A laboratory balance weighs in a closed chamber, because draughts disturb the reading. This part closes one side of it and slides to the rear for access.

Heights are from the floor of the sill groove, depths from the front stop face.
- Sill groove: 3.6 mm wide at its floor, lips at least 2 mm high, open at the rear.
- Top rail: its groove starts 206 mm up and narrows from 3.7 to 3.4 mm. Its PTFE lining lies 221.2 mm up in front and 220.7 mm up at 161 mm back.
- The fixed rear pane's front face is 168 mm back.
- A handle's fixing, 5.1 mm thick, passes through at 30 mm back and 56 mm up.
- Travel is 121 mm, with no more than 5 N. A 10 N shove against either stop does no damage.
- The user sees the sample through it and wipes it with 70% ethanol.
- One design serves left and right: 6,000 a year.

Ethanol crazes acrylic, so this is a pane of soda-lime glass, cut, ground at the edges and drilled.

It is 3 mm thick, which leaves 0.4 mm of play where the rail's groove is narrowest. It weighs 0.17 x 0.22 x 0.003 x 2500 = 0.28 kg, or 2.8 N. At a friction of 0.3 it slides at first with about 0.8 N.

The height of 220 mm leaves 1.2 mm under the lining in front and 0.7 mm at 161 mm back. Lifted that far, the pane still stands in the 2 mm lips, so it cannot fall out. The length of 170 mm carries it 2 mm past the rear pane's front face, which covers the corner.

The 5.5 mm hole gives the fixing 0.2 mm all round, so a shove does not start with plastic wedged in glass. It lies 27 mm from the nearest edge. The outer edges of both faces have a 0.4 mm chamfer, since fingers and the lining touch them. With a plain hole and no front or back, the same pane fits both sides.

CAD program (OpenSCAD, mm):

```openscad
// Side door, lying flat: x runs from front to rear with 0 at mid-length,
// y is the height above the sill groove's floor, z the thickness.
// FRONT_Y, SILL_Z, HANDLE_Y and HANDLE_Z are places in the whole balance, where
// the front stop face is at DOOR_FRONT and the groove's floor at SILL_Z.

$fn = 96;

GLASS = 3;
ARRIS = 0.4;
FRONT_Y = 3.5;
SILL_Z = 89;
HANDLE_Y = 35;
HANDLE_Z = 145;
DOOR_FRONT = FRONT_Y + GLASS / 2;
DOOR_L = 170;
DOOR_H = 220;
EPS = 0.01;

HANDLE_HOLE = [HANDLE_Y - DOOR_FRONT - DOOR_L / 2, HANDLE_Z - SILL_Z];
GLASS_HOLE = 5.5;

module pane(width, height, hole) {
    difference() {
        hull() {
            translate([-width / 2, 0, ARRIS])
                cube([width, height, GLASS - 2 * ARRIS]);
            translate([-width / 2 + ARRIS, ARRIS, 0])
                cube([width - 2 * ARRIS, height - 2 * ARRIS, GLASS]);
        }
        translate([hole[0], hole[1], -EPS])
            cylinder(d = GLASS_HOLE, h = GLASS + 2 * EPS);
    }
}

pane(DOOR_L, DOOR_H, HANDLE_HOLE);
```
